- Keeps the heat in above the chamber of a benchtop vacuum oven. The cabinet's top must stay under 60 °C.
- Datum: x from the chamber's middle, y back from the front panel's face, z up from the aluminium sheets on the chamber's roof. The part lies on these sheets.
- Three fixings stand up at x = 0, y = 26, 160 and 235. Each has a washer 20 mm across and 1.5 mm thick, a nut up to z = 4.7 and a stud end at z = 7.
- In front, the chamber's flange ends at y = 5. Behind, the back insulation reaches y = 331 and must be covered.
- Side insulation stands at x = ±121.5 and ends at z = 25. Two bands run over it at y = 100 and 312 and hold everything together.
- The cover is at z = 72.
- The sheets may reach 220 °C in a fault.
- 500 a year.

This slab must lie flat on hot sheets that have three nuts standing on them, and fill the space between the side slabs. Ceramic fibre board takes 220 °C easily and is sawn to size, so it needs no mould.

- It measures 243 x 322 x 25 mm. The width meets both side slabs, and the length runs from 4 mm behind the flange to the back insulation's rear face.
- At 25 mm it is flush with the side slabs, so the bands press on it too. With 0.07 W/m·K and 100 K across it, it loses 0.07 × 0.078 × 100 / 0.025 = 22 W.
- Three pockets, 20.5 mm across and 4 mm deep, take the washers with 0.25 mm to spare all round. The drill's point goes 6 mm deeper and clears the stud. Without the pockets the slab would ride 7 mm off the sheets.
- The pockets are blind: almost 15 mm of board stays above each point.

The model, in CadQuery:

```python
"""Top insulation."""

import cadquery as cq

ROOM, ROOM_DEPTH = 203, 305
WALL = 5
FLANGE_Y = -4
FLANGE_T = 9
BACK_Y = FLANGE_Y + ROOM_DEPTH + WALL
SHELL = ROOM + 2 * WALL
EDGE_STUD_YS = (26, 160, 235)
SLAB = 25
AIR = 15
SLAB_Y = FLANGE_Y + FLANGE_T + 4
SLAB_END = BACK_Y + SLAB
SLAB_W = SHELL + 2 * AIR
POCKET_D = 20.5
POCKET_DEPTH = 4

slab = cq.Workplane("XY", origin=(-SLAB_W / 2, SLAB_Y, 0)).box(
    SLAB_W, SLAB_END - SLAB_Y, SLAB, centered=False
)

pocket = (
    cq.Workplane("XZ")
    .polyline(
        [
            (0, 0),
            (POCKET_D / 2, 0),
            (POCKET_D / 2, POCKET_DEPTH),
            (0, POCKET_DEPTH + 0.3 * POCKET_D),
        ]
    )
    .close()
    .revolve(360, (0, 0, 0), (0, 1, 0))
)
for y in EDGE_STUD_YS:  # over the roof's nuts
    slab = slab.cut(pocket.translate((0, y, 0)))

result = slab
```
